The rear of our prosthetic foot leaves a bare aluminium plate open on top. Please cover it with something soft, so that neither the other ankle nor a hand meets its edge.

Dimensions run from the ankle axis, looking down on the foot. The plate ends in a half round of 25 mm radius, centred 54 mm behind the axis. Round it, at the same level, lies a foam sole; its own half round has a radius of 33 mm, centred 58 mm behind, and its upper edge is rounded by 3 mm. The bracket that carries the leg starts 34 mm behind the axis and runs forward.

It bears no weight. Expect dry rooms, knocks and the rub of trousers. Five feet a year.

The pad only has to be soft, light and easy to bond to both plate and sole, so it is foam, milled from sheet. For five a year no cutting die is needed.

Its plan is a half round of 31 mm radius, centred 57 mm behind the ankle. That overlaps the plate's edge by 6 mm at the sides and 9 mm at the back, so the joint between metal and sole is hidden and the glue holds on foam there. At the rear it stops 3 mm inside the sole's outline, where that edge begins to round off.

The front is straight, with 9 mm corners, and ends 37 mm behind the axis. This leaves 3 mm to the bracket, so the pad can be laid in place with the bracket already fitted.

It is 6.5 mm thick. The whole upper edge has a 6 mm radius, so that cloth slides over it and does not peel it off.

CAD program (build123d, mm):

```python
"""Heel pad."""

import math
from build123d import *

def polar(r, degrees, at=(0, 0)):
    return (at[0] + r * math.cos(math.radians(degrees)), at[1] + r * math.sin(math.radians(degrees)))


HEEL_PAD, HEEL_PAD_THICK = [(-57, 0, 31), (-46, -22, 9), (-46, 22, 9)], 6.5
PAD_RADIUS = 6


def outline(circles, grow=0):
    circles = [(x, y, r + grow) for x, y, r in circles]
    pairs = list(zip(circles, circles[1:] + circles[:1]))
    normals = [math.degrees(math.atan2(b[1] - a[1], b[0] - a[0]) - math.acos((a[2] - b[2]) / math.dist(a[:2], b[:2]))) for a, b in pairs]
    with BuildSketch(mode=Mode.PRIVATE) as sketch:
        with BuildLine():
            for k, (a, b) in enumerate(pairs):
                enter, leave = normals[k - 1], normals[k]
                sweep = (leave - enter) % 360 if a[2] > 0 else -((enter - leave) % 360)
                ThreePointArc(polar(a[2], enter, a), polar(a[2], enter + sweep / 2, a), polar(a[2], leave, a))
                Line(polar(a[2], leave, a), polar(b[2], leave, b))
        make_face()
    return sketch.sketch


def slab(sketch, z0, z1, mode=Mode.ADD):
    """The sketch extruded from level z0 to level z1."""
    return extrude(Pos(0, 0, z0) * sketch, z1 - z0, dir=(0, 0, 1), mode=mode)


sketch = outline(HEEL_PAD)
z0 = 0
z1 = HEEL_PAD_THICK
radius = PAD_RADIUS

with BuildPart(mode=Mode.PRIVATE) as part:
    slab(sketch, z0, z1)
    fillet(part.edges().group_by(Axis.Z)[-1 if z1 > z0 else 0], radius)

result = part.part
```
